The right forearm of our toy robot is split front and rear; this is the front. Datum: elbow ball's centre, x toward the body, y back, z up the arm.

The rear half closes hard on y 0. Its 1.7 × 8 screw comes through at z −5.6 and reaches 5.2 ahead of the seam. The elbow ball is 6.4 with a 4.3 stem that tilts 15° all round and folds 60° toward the body. The hand's peg passes the lower end at z −13: neck 4, head 6 across, z −10.9 to −8.9.

Both turn stiffly because rubber pads, 4 × 3 × 2, push them back against the rear half. Squeeze the ball's pad by 0.5 and the peg's by 0.45.

A trim panel, 7 wide and 9.6 tall, straddles the outer seam at z −5.8, its back at x −5.55. It hangs by an eye of 1.46 bore, 3.2 across and 1.2 thick, at x −4.1. We make 200,000 a year.

What matters most here is the depth of the two pad pockets, because it sets the friction. For the ball, 3.2 + 2 − 0.5 puts the floor 4.7 mm from the seam; for the peg, 3 + 2 − 0.45 puts it at 4.55. Both pockets are slightly larger than the pads, since squeezed rubber needs room to bulge.

The halves meet on a hard seam, so tightening the screw further doesn't change the squeeze. A 3.1 mm spigot, 0.8 high, lines them up and adds to the thread, 6 mm in all. A 1.2 mm pin carries the panel's eye and runs on into the rear half, so the panel is trapped once the arm is closed.

The part is moulded in ABS and cored from the seam to a wall of about 1.3 mm. Left solid, it would be about 5 mm thick between the ball's seat, the screw and the panel's pin, 3.5 mm beside the ball's seat, and 3.3 mm behind the peg's pad, which would leave sink marks on the visible front. Ribs of about 0.8 mm reach up to the ball's seat, the panel's eye and the pocket floors. Each floor is 4.3 mm wide and lies on three upright ribs with 0.9 mm gaps and one rib across; with wider gaps the rubber would sink between them and lose squeeze. The rib above the ball is the lip that keeps it in, and the upright ones brace it. Toward the body the cores open into the folding notch, which faces the torso. Only the rim of the elbow's mouth, the screw's boss, the root of the panel's pin and the lower end are thicker, up to about 2 mm, so look there for faint sinks on the first mouldings. Stem mouth, folding notch, panel window and wrist bore are all halved by the seam, and the mould opens straight along y.

The model, in CadQuery:

```python
"""Right forearm front. It is drawn as a left one, with +x outward, and mirrored at the end:
in the result, outward from the body is -x."""

import math
import cadquery as cq

DRAFT, RIB_DRAFT = 1.0, 0.6  # plastics
FIT = 0.1  # between pieces that stay put
PLAY = 0.15  # a side, between pieces that move
LEAD_IN = 0.3
SMALL_SCREW_D = 1.7
PILOT = 0.8
TIP_ROOM = 1.4  # the pilot is cored down to the wall
RELIEF = 0.35  # depth of the slanted groove
ARM_D = 4.3
ELBOW_BALL = 6.4
ELBOW_SWING = 15
FOREARM_ROWS = [(4.6, 4), (5.6, 2.4), (6.8, 0), (7.7, -3), (8.05, -6), (7.9, -9.5), (7.3, -13)]  # radius, and height over the elbow
FOREARM_WALL, FOREARM_FLOOR = 1.3, 2
RIB_W, PAD_RIBS = 0.9, (-1.7, 0, 1.7)  # drawn 9 ahead of the seam; with draft the ribs are 0.8 thick at the pads' floors
LIP_Z, CORE_TOP = 1.7, 3.4  # the rib that keeps the ball in, and the end of the hollow under the elbow's mouth
WRIST_Z = FOREARM_ROWS[-1][1]
NOTCH_W = 5
STRIPE_Z, STRIPE_ANGLE, STRIPE_W = -3.6, 43, 0.9  # the slanted groove
PANEL_Z = -5.8
PANEL_L = 9.6
PANEL_W = 7
PANEL_PEG_X, PANEL_PEG_D, PANEL_TONGUE = 4.1, 1.3, 1.2
FOREARM_SCREW_Z, FOREARM_SCREW_SEAT, FOREARM_SCREW_L = -5.6, 2.8, 8
WRIST_D = 4
WRIST_HEAD_D = 6
ARM_PAD_L = 4
ARM_PAD_W = 3
ARM_PAD_T = 2
ELBOW_SQUEEZE = 0.5
WRIST_SQUEEZE = 0.45
ARM_PADS = [(ELBOW_SQUEEZE - ELBOW_BALL / 2 - ARM_PAD_T, -0.2), (WRIST_SQUEEZE - WRIST_HEAD_D / 2 - ARM_PAD_T, WRIST_Z + FOREARM_FLOOR + ARM_PAD_W / 2 + 0.3)]  # y of the floor, z
ELBOW_SEAT_BACK = 0.12
FOREARM_SPIGOT_D = 3.2
FOREARM_SPIGOT_L = 0.8


def tan(angle):
    return math.tan(math.radians(angle))


def cos(angle):
    return math.cos(math.radians(angle))


def rod(start, end, d, d_end=None):
    start, end = cq.Vector(start), cq.Vector(end)
    way = end - start
    if d_end is None:
        solid = cq.Solid.makeCylinder(d / 2, way.Length, start, way)
    else:
        solid = cq.Solid.makeCone(d / 2, d_end / 2, way.Length, start, way)
    return solid.rotate(start, end, 37)


def post(at, y_tip, y_root, d, draft=DRAFT):
    """A round boss or hole along y, d across at its tip and wider toward its root."""
    return rod((at[0], y_tip, at[1]), (at[0], y_root, at[1]), d, d + 2 * abs(y_root - y_tip) * tan(draft))


def pilot(mouth, way, screw_d, depth, share=PILOT):
    """A blind hole for a thread-forming screw, with its lead-in."""
    mouth, way, d = cq.Vector(mouth), cq.Vector(way), share * screw_d
    hole = rod(mouth - way, mouth + way * depth, d + 2 * tan(RIB_DRAFT), d - 2 * depth * tan(RIB_DRAFT))
    return hole.fuse(rod(mouth - way * LEAD_IN, mouth + way * LEAD_IN, d + 3 * LEAD_IN, d - LEAD_IN))


def stem_room(d, swing, length):
    """The room that a stem sweeps when its ball tilts by swing all round."""
    root = (d + 2 * PLAY / 2) / cos(swing)
    return rod((0, 0, 0), (0, 0, length), root, root + 2 * length * tan(swing))


def slab(u0, u1, v0, v1, r=0):
    outline = cq.Sketch().push([((u0 + u1) / 2, (v0 + v1) / 2)]).rect(u1 - u0, v1 - v0).reset()
    return outline.vertices().fillet(r).reset() if r else outline


def polygon(*corners):
    return cq.Sketch().face(cq.Workplane("XY").polyline(corners).close().val())


def prism(outline, y_wide, y_narrow, draft=DRAFT):
    """An outline in x and z, drawn along y from y_wide, where it has its size, to y_narrow."""
    solid = cq.Workplane("XZ").placeSketch(outline).extrude(abs(y_narrow - y_wide), taper=draft)
    if y_narrow > y_wide:
        solid = solid.mirror("XZ")
    return solid.translate((0, y_wide, 0))


def rounded_end(skin, end, up, r=0.5):
    """The fillet between the skin's curve and its conical top (end 0, up 1) or bottom (end 1, up -1):
    where it starts along the curve, and the start, middle and end of its arc."""
    corner = skin.positionAt(end)
    normal = cq.Vector(0, tan(2) * cos(2), up * cos(2))
    near, far = end, 0.5
    for _ in range(50):
        place = (near + far) / 2
        along = skin.tangentAt(place)
        outward = cq.Vector(0, -along.z, along.y)
        centre = skin.positionAt(place) - outward * r
        if (centre - corner).dot(normal) > -r:
            near = place
        else:
            far = place
    return place, [centre + way * r for way in (outward, (outward + normal).normalized(), normal)]


def barrel(grow=0.0):
    """The forearm's skin about the elbow, with +x outward; its ends are slightly conical, for draft."""
    rows = [(r + grow, z) for r, z in FOREARM_ROWS]
    (top_r, top), (end_r, end) = rows[0], rows[-1]
    skin = cq.Edge.makeSpline([cq.Vector(0, r, z) for r, z in rows])
    first, upper = rounded_end(skin, 0, 1)
    last, lower = rounded_end(skin, 1, -1)
    foot, head = cq.Vector(0, 0, end - end_r * tan(2)), cq.Vector(0, 0, top + top_r * tan(2))
    profile = cq.Wire.assembleEdges([
        skin.trim(skin.paramAt(first), skin.paramAt(last)),
        cq.Edge.makeThreePointArc(*lower),
        cq.Edge.makeLine(lower[-1], foot),
        cq.Edge.makeLine(foot, head),
        cq.Edge.makeLine(head, upper[-1]),
        cq.Edge.makeThreePointArc(*upper[::-1]),
    ])
    return cq.Workplane(obj=cq.Solid.revolve(profile, [], 360, cq.Vector(0, 0, 0), cq.Vector(0, 0, 1)))


def panel_prism(grow):
    """The panel's outline, from the side: narrower at front and back, for draft."""
    half_w, half_l = PANEL_W / 2 + grow, PANEL_L / 2 + grow
    corners = [(y, PANEL_Z + up * (half_l - abs(y) * tan(2))) for y, up in ((0, 1), (-half_w, 1), (-half_w, -1), (0, -1), (half_w, -1), (half_w, 1))]
    outline = polygon(*corners).vertices("<X or >X").fillet(0.9 + grow).reset()
    return cq.Workplane("YZ", origin=(4.6, 0, 0)).placeSketch(outline).extrude(10 - 4.6)


def behind_panel(gap=0.0):
    """What lies inboard of the panel's back, which is a shallow wedge"""
    back = PANEL_PEG_X + 1.45 - gap
    return (
        cq.Workplane("XY", origin=(0, 0, -20))
        .polyline([(back, 0), (back + 0.1, 5), (0, 5), (0, -5), (back + 0.1, -5)])
        .close()
        .extrude(40)
    )


def forearm_openings():
    """What is open toward the seam and breaks the skin: elbow mouth, notch, panel window and wrist bore."""
    half = NOTCH_W / 2
    notch = polygon((0, 6), (-half, 6), (-half, -half + 0.1), (0, -half), (half, -half + 0.1), (half, 6))
    notch = notch.vertices("(<X or >X) and (not >Y)").fillet(1.8).reset()
    return [
        stem_room(ARM_D, ELBOW_SWING, 6),
        cq.Workplane("YZ").placeSketch(notch).extrude(-10),
        panel_prism(FIT).cut(behind_panel(FIT)),
        rod((0, 0, WRIST_Z - 1), (0, 0, WRIST_Z + FOREARM_FLOOR + 1), WRIST_D + 2 * FIT),
    ]


def forearm_stripe():
    """The groove that runs slantwise round the barrel."""
    band = cq.Sketch().push([(0, STRIPE_Z)]).rect(30, STRIPE_W + 0.3, angle=STRIPE_ANGLE).reset()
    return prism(band, -9, 0.5, 1.5).cut(barrel(-RELIEF))


def pad_pockets():
    """In the front half, with room for each pad to bulge"""
    return [prism(slab(-ARM_PAD_L / 2 - 0.2, ARM_PAD_L / 2 + 0.2, z - ARM_PAD_W / 2 - 0.15, z + ARM_PAD_W / 2 + 0.15, 0.4), 0.2, y, RIB_DRAFT) for y, z in ARM_PADS]


def rib_up(x, low, high, y_tip):
    """An upright rib on the front wall."""
    return prism(slab(x - RIB_W / 2, x + RIB_W / 2, low, high), -9, y_tip, RIB_DRAFT)


def rib_across(x0, x1, z, y_tip):
    """A level rib on the front wall."""
    return prism(slab(x0, x1, z - RIB_W / 2, z + RIB_W / 2), -9, y_tip, RIB_DRAFT)


def elbow_core(roof):
    """The front half's hollow round the ball's seat, less the ribs that carry the ball and its pad"""
    pad_z = ARM_PADS[0][1]
    core = barrel(-FOREARM_WALL).intersect(prism(slab(-9, 9, roof + 0.7, CORE_TOP), 0.5, -9, RIB_DRAFT))
    for x in PAD_RIBS:
        core = core.cut(rib_up(x, roof, CORE_TOP + 1, 0.3))
    for z in (pad_z, LIP_Z):
        core = core.cut(rib_across(-9, 9, z, 0.3))
    return core.cut(prism(slab(PANEL_PEG_X + 0.5, 9, roof, pad_z), -9, 0.3, RIB_DRAFT))  # a wall behind the panel


def forearm_front():
    """The front half of the left forearm. The screw closes the halves hard on their seam;
    two rubber pads in the front half press the elbow's ball and the head of the wrist's peg against the rear half."""
    floor, roof, screw, peg = WRIST_Z + FOREARM_FLOOR, -ELBOW_BALL / 2 - 0.9, (0, FOREARM_SCREW_Z), (PANEL_PEG_X, PANEL_Z)
    eye_room = (PANEL_TONGUE + FIT) / 2

    room = barrel(-FOREARM_WALL).intersect(prism(slab(-9, 9, floor, roof), 0.5, -9))
    room = room.cut(post(screw, 1, -9, 4.4))
    tip = -WRIST_HEAD_D / 2 - 0.3
    for x in PAD_RIBS:
        room = room.cut(rib_up(x, floor - 1, FOREARM_SCREW_Z, tip))  # carry the wrist's pad
    room = room.cut(rib_across(-ARM_PAD_L / 2 - 1.3, ARM_PAD_L / 2 + 1.3, ARM_PADS[1][1], tip))  # keeps it from sliding sideways
    room = room.cut(rib_across(0, PANEL_PEG_X + 1.3, PANEL_Z, -eye_room))  # this and the next carry the panel's eye
    room = room.cut(rib_up(PANEL_PEG_X, PANEL_Z - 1.7, roof + 1, -eye_room))

    half = barrel().cut(forearm_stripe()).cut(room).cut(elbow_core(roof))
    seat = cq.Plane(origin=(0, -ELBOW_SEAT_BACK, 0), xDir=(-0.7, 0, 0.7), normal=(0, 1, 0))
    half = half.cut(cq.Workplane(seat).sphere(ELBOW_BALL / 2 + FIT))
    for opening in pad_pockets() + forearm_openings():
        half = half.cut(opening)
    half = half.cut(post(peg, -eye_room, 1, PANEL_PEG_D + 2.1))  # room for the panel's eye
    half = half.intersect(cq.Workplane("XY").box(200, 100, 200).translate((0, -50, 0)))
    half = half.union(cq.Workplane(obj=post(peg, 2.2, -6.1, PANEL_PEG_D - 0.1)))  # the pin is rooted in the front wall
    half = half.union(cq.Workplane(obj=post(screw, FOREARM_SPIGOT_L, -0.5, FOREARM_SPIGOT_D - FIT)))
    return half.cut(pilot((0, FOREARM_SPIGOT_L, FOREARM_SCREW_Z), (0, -1, 0), SMALL_SCREW_D, FOREARM_SPIGOT_L + FOREARM_SCREW_L - FOREARM_SCREW_SEAT + TIP_ROOM))


result = forearm_front().mirror("YZ")
```
